A thumb lever closes the clamp of a rifle optic, and must need no more than 70 N. It turns 178 degrees on a 3 mm pin pressed into a bolt's eye. The eye is 3.8 mm thick and reaches 5.2 mm from the pivot towards the lever's tail, 3.6 mm on the far side. Between open and shut the lever must draw the bolt at least 2.4 mm, to a tension of 1.1 kN, by bearing on a hardened washer of 9.4 mm outside and 6 mm inside diameter. It must stay shut by itself. It also houses a lock in line with the pivot: a 3.6 mm plunger ending 14 mm from the pivot, a spring 6 mm long behind it, and a button on the outer side whose 2 mm stem stands 11.5 mm from the pivot and slides 2 mm outward along the lever. It gets mud, rain and cold hands; 1,500 a year.

Cam pressure decides the material. The head is 10 mm high with a 4 mm fork, and the washer's hole takes more away, so about 1.5 mm of each cheek bears. On the 3.4 mm cam radius that gives around 2,000 MPa. I use case-hardening steel 16MnCr5, milled, case-hardened 0.3 mm deep to about 60 HRC, then phosphated. Left soft, the cam would dent and the clamp lose tension.

The cam stands 3.8 mm from the pivot when open and 6.25 mm when shut, a stroke of 2.45 mm. Its highest point, 6.28 mm, comes 8 degrees before the end. The lever therefore drops onto a flat and stays there.

The tail reaches about 31 mm. With the thumb at 27 mm, friction of 0.15 at cam and pin asks for 1100 × 0.15 × 7.8/27 = 48 N; the cam's rise brings the peak to about 64 N. The tail curves outward for the thumb, and shallow ribs give grip.

The fork ends 5.4 mm from the pivot, clear of the eye. A 3.7 mm bore, ending 20 mm from the pivot, holds plunger and spring, and a 4 mm slot gives the button's stem its 2 mm.

CAD program (CadQuery, mm):

```python
"""Lever."""

import cadquery as cq

CAM_SHUT = 6.25
CAM_OPEN = 3.8
CAM_R = 3.4
PIVOT_BORE = 3.04
HEAD_H, NECK_H, TAIL_H, HEAD_CHAMFER, HEAD_X, NECK_X, BEND_X = 10, 8.4, 7.6, 0.5, 7.5, 12, 21
LEVER_SIDE, LEVER_BACK, LEVER_TIP, FORK_W, FORK_X = -2.65, 3.7, 30.8, 4, 5.4
RIB_R, RIB_DEPTH, RIB_PITCH = 1.6, 0.25, 2.3
LOCK_TRAVEL = 2
LOCK_D = 3.6
LOCK_END = 14
STEM_D = 2
STEM_X = 11.5
LOCK_SPRING_FITTED = 6


def rounded(points):
    """A polygon whose corners (x, y, radius) are rounded."""
    corners = [p[:2] for p in points]
    outline = cq.Sketch().polygon(corners + corners[:1])
    for x, y, radius in (p for p in points if len(p) == 3):
        nearest = cq.selectors.NearestToPointSelector((x, y, 0))
        outline = outline.reset().vertices(nearest).fillet(radius)
    return outline.reset()


def ribs(edge, count, side, start):
    """Scallops that leave ribs along an edge, on its left (1) or right (-1)."""
    scallops = cq.Workplane("XY")
    reach = side * (RIB_R - RIB_DEPTH)
    for k in range(count):
        t = (start + k * RIB_PITCH) / edge.Length()
        point, along = edge.positionAt(t), edge.tangentAt(t)
        centre = (point.x - along.y * reach, point.y + along.x * reach, -HEAD_H / 2)
        scallops = scallops.union(cq.Workplane("XY", origin=centre).circle(RIB_R).extrude(HEAD_H))
    return scallops


def head_plan():
    return rounded([(-CAM_OPEN, -CAM_OPEN, CAM_OPEN), (1, -CAM_OPEN, 5), (HEAD_X, LEVER_SIDE), (HEAD_X, CAM_SHUT, 0.8), (-CAM_OPEN, CAM_SHUT, CAM_R)])


def head(height):
    return cq.Workplane("XY", origin=(0, 0, -height / 2)).placeSketch(head_plan()).extrude(height)


def lever_body():
    back_end, face_end = (LEVER_TIP - 0.6, -1.4), (LEVER_TIP, -5.2)
    back = cq.Edge.makeTangentArc(cq.Vector(14, LEVER_BACK), cq.Vector(1, 0), cq.Vector(*back_end))
    face = cq.Edge.makeTangentArc(cq.Vector(BEND_X, LEVER_SIDE), cq.Vector(1, 0), cq.Vector(*face_end))
    body = (
        cq.Workplane("XY", origin=(0, 0, -NECK_H / 2))
        .moveTo(BEND_X, LEVER_SIDE)
        .lineTo(HEAD_X, LEVER_SIDE)
        .lineTo(HEAD_X, LEVER_BACK)
        .lineTo(14, LEVER_BACK)
        .threePointArc(back.positionAt(0.5).toTuple()[:2], back_end)
        .radiusArc(face_end, 3)
        .threePointArc(face.positionAt(0.5).toTuple()[:2], (BEND_X, LEVER_SIDE))
        .close()
        .extrude(NECK_H)
        .union(head(NECK_H))
    )
    for y in (LEVER_BACK, LEVER_SIDE):
        body = body.edges(cq.selectors.NearestToPointSelector((HEAD_X, y, 0))).fillet(RIB_R)
    return body.cut(ribs(back, 4, 1, 8.5)).cut(ribs(face, 4, -1, 1.4))


lever = head(HEAD_H).faces("|Z").edges().chamfer(HEAD_CHAMFER).union(lever_body())
for z in (TAIL_H / 2 + 1, -TAIL_H / 2 - 1):
    lever = lever.cut(cq.Workplane("XY", origin=(NECK_X, 0, z)).box(30, 20, 2, centered=(False, True, True)))
lever = lever.cut(cq.Workplane("XY", origin=(FORK_X - 12, 0, 0)).box(12, 20, FORK_W, centered=(False, True, True)))
lever = lever.cut(cq.Workplane("XY", origin=(0, 0, -HEAD_H)).circle(PIVOT_BORE / 2).extrude(2 * HEAD_H))
lever = lever.cut(cq.Workplane("YZ").circle(LOCK_D / 2 + 0.05).extrude(LOCK_END + LOCK_SPRING_FITTED))

# slot for the button's stem
lever = lever.cut(
    cq.Workplane("XZ")
    .center(STEM_X + LOCK_TRAVEL / 2, 0)
    .slot2D(LOCK_TRAVEL + STEM_D, STEM_D + 0.2)
    .extrude(5)
)

result = lever
```
